Job: a white skin over the left side of a drone's cargo bay, hiding a frame plate, a servo and cables from view and spray.

Coordinates in mm: x aft from the craft's centre, y outward from the centre plane, z up from the ground.

It is screwed to four stays, 18 wide, at x ±145 and ±270. Their faces lie at y 196.6 at z 210 and lean inward 10° toward the bottom; the 2.9 mm tapping screws sit at z 210, square to them. The plate's outer face is at y 160. Its lower edge runs at z 170 from x −85 to 90 and rises to z 201 at x −215 and 190. The plate ends at x ±376; from x ±377 on, the craft's decks stand out to y 186. The servo fills x 35 to 75, z 181 to 201, out to y 189. Above hangs the cover's edge, underside z 217 at x −360, 241 at x 20 and 229 at x 360.

Only air loads. We build 50 a year and can't pay for a steel mould.

Nothing but air loads this skin, so shape and tool cost decide. White polycarbonate, vacuum-formed over a plug, gives a finished surface from a cheap tool. The rim is trimmed and four 3.4 mm holes are drilled afterwards.

Seen from the side it is a lens, 750 mm long. It is 79 mm deep amidships, from z 161 to 240, which hides the plate where that hangs lowest. Toward the ends it shrinks to 21 mm at the nose and 31 at the tail, following the plate up and the cover's edge down.

The face leans 10°, so it lies flat on the stays. With a 1.15 mm wall, its inside still passes the servo's lower corner by about 2 mm. The walls run back to a rim at y 174 and lean 1.5 mm over their depth, so the part releases from the plug. Rounded edges, larger at the bottom than at the top, help the sheet to draw without tearing.

CAD program (FreeCAD, mm):

```python
"""Left fairing, drawn in its place on the craft: outward is -y here."""

import math

import FreeCAD as App
import Part
from FreeCAD import Vector


def sin(degrees):
    return math.sin(math.radians(degrees))


def cos(degrees):
    return math.cos(math.radians(degrees))


def tan(degrees):
    return math.tan(math.radians(degrees))


def bore(diameter, depth, point, way):
    """The cutter for a hole that sinks from the point, against the way."""
    return Part.makeCylinder(diameter / 2, depth, point, -way)


CLEAR = {3: 3.4, 4: 4.5}
TRUNK_Z = 210
STAY_X = (-270, -145, 145, 270)
FAIRING_WALL = 1.15
FAIRING_RIM_Y, FAIRING_FACE_Y, FAIRING_LEAN = 174, 203, 10  # y of the rim; y of the face's plane at FAIRING_CREASE_Z, the top amidships; degrees by which it leans in below that
FAIRING_CREASE_Z = 240
FAIRING_DRAFT, FAIRING_ROUND = 1.5, (3, 8, 6)  # the walls' lean from rim to face; the edge's radius at the top, at the bottom, and in depth
FAIRING_ROWS = [  # x, bottom, top
    (-362, 195, 216), (-285, 190, 224), (-222, 184, 229), (-196, 173, 231), (-95, 161, 236), (20, 161, 240),
    (150, 172, 239), (200, 183, 236), (290, 191, 232), (362, 197, 228)]
FAIRING_TIP, FAIRING_TURN = 13, 80


def smooth(xs, ys, x):
    """The value at x on a fair curve that passes through the rows and never overshoots them."""
    rates = [(b - a) / (q - p) for p, q, a, b in zip(xs, xs[1:], ys, ys[1:])]
    slopes = [rates[0], *(2 * p * q / (p + q) if p * q > 0 else 0 for p, q in zip(rates, rates[1:])), rates[-1]]
    k = min(max(sum(row <= x for row in xs) - 1, 0), len(xs) - 2)
    h = xs[k + 1] - xs[k]
    t = (x - xs[k]) / h
    return (1 + 2 * t) * (1 - t) ** 2 * ys[k] + t * (1 - t) ** 2 * h * slopes[k] + t * t * (3 - 2 * t) * ys[k + 1] + t * t * (t - 1) * h * slopes[k + 1]


def steps(first, last, count):
    return [first + (last - first) * k / count for k in range(count + 1)]


def fairing_face_y(z):
    return FAIRING_FACE_Y - (FAIRING_CREASE_Z - z) * tan(FAIRING_LEAN)


def fairing_line(side, wall, depth, turn=0):
    """The lens-shaped outline, wall inside the skin: depth runs from the rim (0) to the rounded edge (1), turn from there to the face."""
    xs, lows, highs = zip(*FAIRING_ROWS)
    top_in, low_in = [wall + FAIRING_DRAFT * depth + (radius - wall) * (1 - cos(turn)) for radius in FAIRING_ROUND[:2]]
    along = steps(xs[0], xs[-1], 36)
    top = [(x, smooth(xs, highs, x) - top_in) for x in along]
    low = [(x, smooth(xs, lows, x) + low_in) for x in along]
    reach = FAIRING_TIP - (top_in + low_in) / 2

    def at(x, z):
        straight = fairing_face_y(z) - FAIRING_ROUND[2] - FAIRING_RIM_Y
        return Vector(x, side * (FAIRING_RIM_Y + straight * depth + (FAIRING_ROUND[2] - wall) * sin(turn) / sin(FAIRING_TURN)), z)

    def spline(line):
        curve = Part.BSplineCurve()
        curve.interpolate(Points=[at(*p) for p in line], Parameters=[float(k) for k in range(len(line))])
        return curve.toShape()

    def tip(k, way):
        (x, high), (_, bottom) = top[k], low[k]
        curve = Part.BezierCurve()
        curve.setPoles([at(x, high), at(x + way * reach * 4 / 3, high - 1), at(x + way * reach * 4 / 3, bottom + 1), at(x, bottom)])
        return curve.toShape()

    return Part.Wire([spline(top), tip(-1, 1), spline(low), tip(0, -1)])


def fairing_body(side, wall=0, start=0):
    walls = Part.makeLoft([fairing_line(side, wall, depth) for depth in (start, 1)], True, True)
    edge = Part.makeLoft([fairing_line(side, wall, 1, turn) for turn in steps(0, FAIRING_TURN, 4)], True, False, False, 8)
    return walls.fuse(edge).removeSplitter()


def fairing_screw(x, side):
    """Where a screw bears on the fairing, and the way out from there."""
    return Vector(x, side * fairing_face_y(TRUNK_Z), TRUNK_Z), Vector(0, side * cos(FAIRING_LEAN), -sin(FAIRING_LEAN))


side = -1

skin, room = fairing_body(side), fairing_body(side, FAIRING_WALL, -0.1)
fairing = skin.cut(room)
for x in STAY_X:
    point, way = fairing_screw(x, side)
    fairing = fairing.cut(bore(CLEAR[3], 3, point + way, way))  # for white screws

result = fairing
Part.show(result)
```
